- Cools a 4 W computing module on a circuit board inside a mower's sealed housing; the air is still and may reach 50 °C.
- Datum: top face of the board, below the module's centre.
- Module: 36 x 36 mm, 3 mm high; its top may reach 85 °C.
- Between module and sink lies a soft thermal pad, 30 x 30 x 2 mm, 5 W/mK, to be squeezed by a quarter.
- The board has two 3.2 mm holes at x ±29, y 0, for 2.9 mm screws from below.
- Plug sockets have their centres at x ±64 or y ±29 and beyond; leads cross 26 mm above the board.
- The mower shakes and bumps all day.
- Volume: 100,000 a year.

Still air asks for surface, and the sockets and leads leave room for 112 x 50 x 24 mm. At this volume die casting in A380 gives plate, fins and legs in one shot.

The plate's underside lies at 4.5 mm, so the pad is squeezed from 2 to 1.5 mm. Two legs stand on the board and set that height, so the screws cannot crush the module.

Six fins, 108 mm long and 16.5 mm high above the plate, taper from 3.4 to about 2.1 mm for release. The middle stays free of fins, because the legs' screw bosses rise there.

Fins and plate expose about 0.033 m², but still air hardly moves in gaps of about 4 mm, so only the sink's outline counts: its top and four sides, 0.012 m². Bare metal sheds about 8 W/m²K there, nearly all of it by convection. The sink then runs 4 / (8 x 0.012) = 42 K above the air, and the pad adds 1.3 K. That makes about 93 °C, so the sink as drawn misses the limit by 8 K.

Before it is made, it needs a coat of matt black paint on top and sides; the underside stays bare for the pad. Paint radiates about 7 W/m²K more, which cuts the rise to 4 / (15 x 0.012) = 22 K and brings the module to about 74 °C. Both figures are estimates to be tested, since the gaps between fins are narrow.

The model, in CadQuery:

```python
"""Heat sink. z = 0 is the top of the board."""

import math
import cadquery as cq

WALL = 3
SMALL = dict(pilot=2.3, clear=3.3, boss=6.4, depth=9)
MODULE, THERMAL_PAD, SINK, SINK_LEG_X = (36, 36, 3), (30, 30, 2), (112, 50, 24), 29
SINK_PLATE = MODULE[2] + 0.75 * THERMAL_PAD[2]


def lean(height, draft):
    return abs(height) * math.tan(math.radians(draft))


length, width, height = SINK
plate, legs = SINK_PLATE, [(SINK_LEG_X, 0), (-SINK_LEG_X, 0)]
root = plate + 1

base = (
    cq.Workplane("XY", origin=(0, 0, plate))
    .placeSketch(cq.Sketch().rect(length, width).vertices().fillet(4))
    .extrude(WALL, taper=3)
)

ribs = (
    cq.Workplane("XY", origin=(0, 0, root))
    .pushPoints([(0, y) for y in (-21, -14, -7, 7, 14, 21)])
    .rect(length - 4, 3.4)
    .extrude(height - root, taper=2)
)

# widest inside the plate, narrowing towards both ends
leg = (
    cq.Workplane("XZ")
    .polyline([
        (0, 0),
        (7.6 / 2 - lean(root, 3), 0),
        (7.6 / 2, root),
        (7.6 / 2 - lean(11.5 - root, 3), 11.5),
        (0, 11.5),
    ])
    .close()
    .revolve(360, (0, 0), (0, 1))
)

pilots = cq.Workplane("XY").pushPoints(legs).circle(2.7 / 2).extrude(SMALL["depth"], taper=1.5)

sink = base.union(ribs)
for x, y in legs:
    sink = sink.union(leg.translate((x, y, 0)))

result = sink.cut(pilots)
```
